A fuse hangs by two lugs in slotted shelves and could slide back out of them; this catch stops it until someone pushes the fuse firmly, with 5 to 30 N. It is fixed by a 2.9 mm pan-head screw to a post 7 mm wide, whose front face and screw axis are the datum. The seated lug's far face lies 33 mm from the screw, and its head stands 2.5 mm in front of the post's face. On loading, the lug arrives from beyond the catch and slides about 8 mm toward the screw. A window leaves 6 mm in front of the post; it bows outward, and 41 mm from the screw it lies 7.2 mm in front of the post's face. The lug is live at 690 V and can be hot, and the user's hand is close by. Production runs to 150,000 a year.

Beside a live lug the spring should not be metal. Unfilled, flame-retardant polycarbonate insulates and is tough enough to bend at each fuse change; a two-plate mould forms the catch complete.

It is a leaf 12 mm wide. It thins from 3 mm at the post to 1.4 mm near the nose, which spreads the bending along its length instead of leaving it all at the root.

The nose dips about 2.2 mm behind the lug's head. Its outer slope is shallow, 26 degrees, so an arriving lug lifts it easily. The inner slope is 50 degrees: it holds against knocks but gives way to a firm push, so no release button is needed. I estimate 8 to 25 N, to be tested.

At the fixed end a 2.5 mm lip hooks over the post's edge and stops the leaf turning with its screw. The 3 mm root and the screw's 2.4 mm head stay within the 6 mm under the window. As the nose lifts 2.2 mm over the lug's head, the leaf's tip lifts about 3 mm, so its front goes from 4 to about 7 mm. That leaves only about 0.2 mm to the window there, to be tested with the tallest lugs.

The part in FreeCAD (millimetres):

```python
"""Fuse catch."""

from math import radians, sin, tan
import FreeCAD as App
import Part
from FreeCAD import Vector

DRAFT = 0.5
CATCH_POST = 7
CATCH_T, CATCH_W, CATCH_HOLE = 3, 12, 3.2
CATCH_BACK = [(-5, -2.5), (-3.7, -2.5), (-3.6, 0), (CATCH_POST / 2, 0), (30, 2.6), (33, 2.6), (35.1, 0.1, 0.6), (40.9, 2.9)]
CATCH_FRONT = [(41, 4), (30, 4), (CATCH_POST / 2, CATCH_T), (-5.1, CATCH_T)]


def outline(corners, x):
    """Sketches a polygon; a third number rounds its corner."""
    points = [Vector(x, c[0], c[1]) for c in corners]
    bends = []
    for i, corner in enumerate(corners):
        point = points[i]
        if len(corner) == 3:
            radius = corner[2]
            back = (points[i - 1] - point).normalize()
            ahead = (points[(i + 1) % len(points)] - point).normalize()
            half = back.getAngle(ahead) / 2
            start = point + back * (radius / tan(half))
            middle = point + (back + ahead).normalize() * (radius / sin(half) - radius)
            end = point + ahead * (radius / tan(half))
            bends.append((start, middle, end))
        else:
            bends.append((point,))
    edges = []
    for i, bend in enumerate(bends):
        edges.append(Part.LineSegment(bends[i - 1][-1], bend[0]).toShape())
        if len(bend) == 3:
            edges.append(Part.Arc(*bend).toShape())
    return Part.Face(Part.Wire(edges))


def wall(profile, x0, x1, z, left=DRAFT, right=DRAFT):
    """A profile from x0 to x1 at height z, whose flanks lean in toward +z by their draft."""
    solid = outline(profile, x0 - 10).extrude(Vector(x1 - x0 + 20, 0, 0))
    box = solid.BoundBox
    y, low, high = box.YMin - 1, box.ZMin - 1, box.ZMax + 1
    flanks = Part.makePolygon([
        Vector(x0 + (low - z) * tan(radians(left)), y, low),
        Vector(x1 - (low - z) * tan(radians(right)), y, low),
        Vector(x1 - (high - z) * tan(radians(right)), y, high),
        Vector(x0 + (high - z) * tan(radians(left)), y, high),
        Vector(x0 + (low - z) * tan(radians(left)), y, low),
    ])
    return solid.common(Part.Face(flanks).extrude(Vector(0, box.YLength + 2, 0)))


catch = wall(CATCH_BACK + CATCH_FRONT, -CATCH_W / 2, CATCH_W / 2, CATCH_T, -DRAFT, -DRAFT)
catch = catch.cut(Part.makeCylinder(CATCH_HOLE / 2, CATCH_T + 2, Vector(0, 0, -1)))

result = catch
Part.show(result)
```
